Each side of a pump set's base needs a seat for the motor, the coupling guard and the prop under the pump's bearing frame. Lengths run from the rear end of the base, widths from the set's centreline.

- Supports: two steel beams with level tops, at 0 to 55 mm and 456 to 511 mm. The seat is joined to them permanently.
- Motor feet: 10.4 mm holes at 180.1 and 357.9 mm, 107.95 mm out. The motor must shift at least 1 mm each way for alignment.
- Guard foot: 9 mm slot at 541 mm, 106 mm out.
- Prop: 12 mm slot at 654 mm, 106 mm out; its sole ends at 663 mm.
- All feet and their spacers bear between 71 and 123 mm out.
- Room: 45 to 165 mm out, 14 mm high.
- Load: 330 N down on each motor foot at starting.
- Bolts go in from above.
- 600 a year: one left and one right per set, with mirrored holes.

One flat bar can serve all three neighbours, so I saw it from 76.2 × 9.53 mm S235 stock, 674 mm long. Centred 92 mm out, it covers 54 to 130 mm and so lies under every foot. It runs 163 mm past the front beam to reach the prop.

Between the beams, two loads of 330 N give about 47 N m. At a bolt hole the section modulus is (76.2 − 8) × 9.53² / 6 = 1032 mm³, so the stress is 46 MPa against a yield of 235 MPa.

The holes are tapped, so every bolt goes in from above without a nut. The motor takes M8: in its 10.4 mm holes that leaves 1.2 mm each way, where M10 would leave only 0.2 mm. The guard also takes M8, the prop 3/8-16 UNC.

All threads go right through. Turned over, the same plate fits the other side. Holes are drilled and tapped in a jig after welding, so weld distortion cannot move them.

The part in CadQuery (millimetres):

```python
"""Motor plate. Tapped for the motor, the guard and the support foot; turned over, it serves the other side.
On its M8 bolts the motor shifts 1.2 each way, to line up the shafts.
The plate is built with x = 0 at the base's rear end, y = 0 on its own middle line, 92 out from the set's centreline, and z = 0 at half its thickness.
The constants for places along x count from the middle of the pump's discharge flange, 899 in front of the base's rear end."""

import cadquery as cq

EDGE_BREAK, ROLLED_R = 0.3, 1  # the chamfer on cut edges; the corners of channel and flat bar as rolled
BASE_L, BASE_FRONT = 1041, 142
BASE_REAR = BASE_FRONT - BASE_L
PLATE_W, PLATE_T, PLATE_Y, PLATE_FRONT = 76.2, 9.53, 92, -225
M8 = (8, 1.25, 6.8)
UNC_38 = (9.525, 1.588, 8)
SUPPORT_BOLT_X = -245
SUPPORT_BOLT_Y = 106
GUARD_X = -358
GUARD_BOLT_Y = 106
MOTOR_HOLES_X = -630
MOTOR_2F = 177.8
MOTOR_2E = 215.9
MOTOR_BOLT_XS = (MOTOR_HOLES_X - MOTOR_2F / 2, MOTOR_HOLES_X + MOTOR_2F / 2)
PLATE_HOLES = [*[(x, MOTOR_2E / 2, M8) for x in MOTOR_BOLT_XS], (GUARD_X, GUARD_BOLT_Y, M8), (SUPPORT_BOLT_X, SUPPORT_BOLT_Y, UNC_38)]

plate = (
    cq.Workplane("XY")
    .box(PLATE_FRONT - BASE_REAR, PLATE_W, PLATE_T, centered=(False, True, True))
    .edges("|X").fillet(ROLLED_R)
    .faces("<X or >X").edges().chamfer(EDGE_BREAK)
)
for x, y, thread in PLATE_HOLES:
    plate = (
        plate.faces(">Z").workplane(origin=(0, 0, 0))
        .pushPoints([(x - BASE_REAR, y - PLATE_Y)])
        .hole(thread[0])
    )

result = plate
```
